Design the lid of a small tracked robot; it is also the payload deck for 15 kg. Datum: the tops of two steel pads, z = 0, on which the lid stops. x is from the vehicle's middle, y rearward.

The hull's rims lie at z = -3.3 under a foam gasket, and their outer ends at y = -305 and 354. M5 screws, with bonded seals under their heads, enter the pads at x = ±110 plus (-16, 16) for y = 69 and 93, and at x = ±110 for y = 118. The hull's flat side faces are at x = ±161. On each, three 7 mm round sleeves at y = -205, 30 and 265, z = -10.2, must hold the lid's edge down without clamping it. They are 3.8 mm long, and are put in from outside and screwed to the side faces once the lid is down.

Ahead of y = -244 and behind y = 281, other parts stand on those side faces up to lid height. Between them, screw heads and stud bases on the faces reach up to z = -18.5. Ahead of y = -307, ears at x = ±152 to ±161 rise past the lid. The tracks begin at x = ±180. Frames glued underneath keep the ends flat. Rain and grit; 100 a year; weight matters.

The lid must seal, carry 15 kg and let the sleeves in through its edges, so I make it a shallow folded tray. It is 2.28 mm 5052 sheet, about 1.4 kg, where 1.5 mm steel would weigh some 2.7 kg. This alloy takes the 2.4 mm inside bend.

It is 666 mm long and covers both rims. Side lips run only from y = -215 to 275, clear of the parts on the side faces. Beyond them the sheet narrows to 320 mm and stays inside those faces. Relief notches at the lips' ends, 3 mm deep and 2.5 mm wide, stop the bend from tearing.

Each lip hangs 1.2 mm off the side face. With its own 2.28 mm that makes 3.48, less than the sleeve's 3.8, so the screw never clamps it. The slots are 11 × 7.3 mm: long for tolerance along the hull, close in height to hold the lip down. Ten 5.5 mm holes pass the M5 screws. Outer edges are broken by 0.4 mm, for hands and for the powder coat. The lips' upright ends and the ends of their bends are broken too: left sharp, they could cut a hand that lifts the lid, and the coat would lie thin on them.

CAD program (FreeCAD, mm):

```python
"""Deck. The pads' tops, z = 0 in the brief, lie at z = 217.72 here; x and y are the brief's."""

import FreeCAD as App
import Part
from FreeCAD import Vector

HULL_X = 151.5
DECK_Z = 220
DECK_T = 2.28
DECK_R = 2.4
EDGE_BREAK = 0.4  # on the flat sheet's outline, and on the lips' lower edges and ends
MOUNT_X, MOUNT_Y = 110, 93  # the two groups of payload screws
MOUNT_HOLES = [(-16, -24), (16, -24), (-16, 0), (16, 0), (0, 25)]
DECK_ENDS, DECK_CORNER = (-306, 360), 3
DECK_LIP = (-215, 275)  # the side lips
DECK_LIP_Z, DECK_LIP_ROOM, DECK_RELIEF = 200, 1.2, (6, 2.5)
DECK_SCREW_YS, DECK_SCREW_Z = (-205, 30, 265), 207.5
DECK_SLEEVE, DECK_SLOT = (7, 4.2, 3.8, 1), (11, 7.3)  # outside, bore, length and cone of the sleeves that draw the lips down, and their slots
CARRIER_T = 9.53
CARRIER_X = HULL_X + CARRIER_T
CLEAR = {3: 3.4, 4: 4.5, 5: 5.5, 6: 6.6, 8: 8.4}
SIDES = (1, -1)
TOL = 1e-3


def plus(a, b):
    return tuple(p + q for p, q in zip(a, b))


def slot(centre, along, across, length, width):
    """A slot's face; along and across are unit vectors, length is overall."""
    a = along * ((length - width) / 2)
    b = across * (width / 2)
    tip = along * (length / 2)
    p1, p2, p3, p4 = centre - a - b, centre + a - b, centre + a + b, centre - a + b
    return Part.Face(Part.Wire([
        Part.LineSegment(p1, p2).toShape(),
        Part.Arc(p2, centre + tip, p3).toShape(),
        Part.LineSegment(p3, p4).toShape(),
        Part.Arc(p4, centre - tip, p1).toShape(),
    ]))


MOUNT_SCREWS = [plus((s * MOUNT_X, MOUNT_Y), p) for s in SIDES for p in MOUNT_HOLES]
DECK_X = CARRIER_X + DECK_LIP_ROOM + DECK_T / 2
DECK_SLOT_Z = DECK_SCREW_Z + (DECK_SLOT[1] - DECK_SLEEVE[0]) / 2  # the gasket lifts the slot's lower edge against the sleeve
DECK_FLAT_X = DECK_X - DECK_T / 2 - DECK_R


def deck_reliefs():
    return [
        slot(Vector(s * DECK_FLAT_X, y + e * DECK_RELIEF[1] / 2, DECK_Z - DECK_T), Vector(1, 0, 0), Vector(0, 1, 0), *DECK_RELIEF)
        for s in SIDES for y, e in zip(DECK_LIP, (-1, 1))
    ]


def rounded_block(x, top, radius):
    """A block as long as the lips, with its upper long edges rounded."""
    block = Part.makeBox(2 * x, DECK_LIP[1] - DECK_LIP[0], top - DECK_LIP_Z, Vector(-x, DECK_LIP[0], DECK_LIP_Z))
    edges = [e for e in block.Edges if abs(e.CenterOfMass.z - top) < TOL and abs(abs(e.CenterOfMass.x) - x) < TOL]
    return block.makeFillet(radius, edges)


def deck_lips():
    """The folded sheet from lip to lip, its lower edges and ends broken; the flat sheet fills the breaks between the bends."""
    outside = rounded_block(DECK_X + DECK_T / 2, DECK_Z, DECK_R + DECK_T)
    inside = rounded_block(DECK_X - DECK_T / 2, DECK_Z - DECK_T, DECK_R)
    lips = outside.cut(inside).removeSplitter()
    edges = [
        e for e in lips.Edges
        if abs(e.CenterOfMass.z - DECK_LIP_Z) < TOL or any(abs(e.CenterOfMass.y - y) < TOL for y in DECK_LIP)
    ]
    return lips.makeChamfer(EDGE_BREAK, edges)


deck = Part.makeBox(2 * DECK_FLAT_X, DECK_ENDS[1] - DECK_ENDS[0], DECK_T, Vector(-DECK_FLAT_X, DECK_ENDS[0], DECK_Z - DECK_T))
middle_z = DECK_Z - DECK_T / 2
deck = deck.makeFillet(DECK_CORNER, [e for e in deck.Edges if abs(e.CenterOfMass.z - middle_z) < TOL])
deck = deck.makeChamfer(EDGE_BREAK, [e for e in deck.Edges if abs(e.CenterOfMass.z - middle_z) > TOL])
deck = deck.cut([face.extrude(Vector(0, 0, DECK_T)) for face in deck_reliefs()])
deck = deck.fuse(deck_lips()).removeSplitter()

holes = [Part.makeCylinder(CLEAR[5] / 2, 2 * DECK_T, Vector(x, y, DECK_Z - 2 * DECK_T)) for x, y in MOUNT_SCREWS]
slots = [
    slot(Vector(-DECK_X - DECK_T, y, DECK_SLOT_Z), Vector(0, 1, 0), Vector(0, 0, 1), *DECK_SLOT).extrude(Vector(2 * (DECK_X + DECK_T), 0, 0))
    for y in DECK_SCREW_YS
]
deck = deck.cut(holes + slots).removeSplitter()

result = deck
Part.show(result)
```
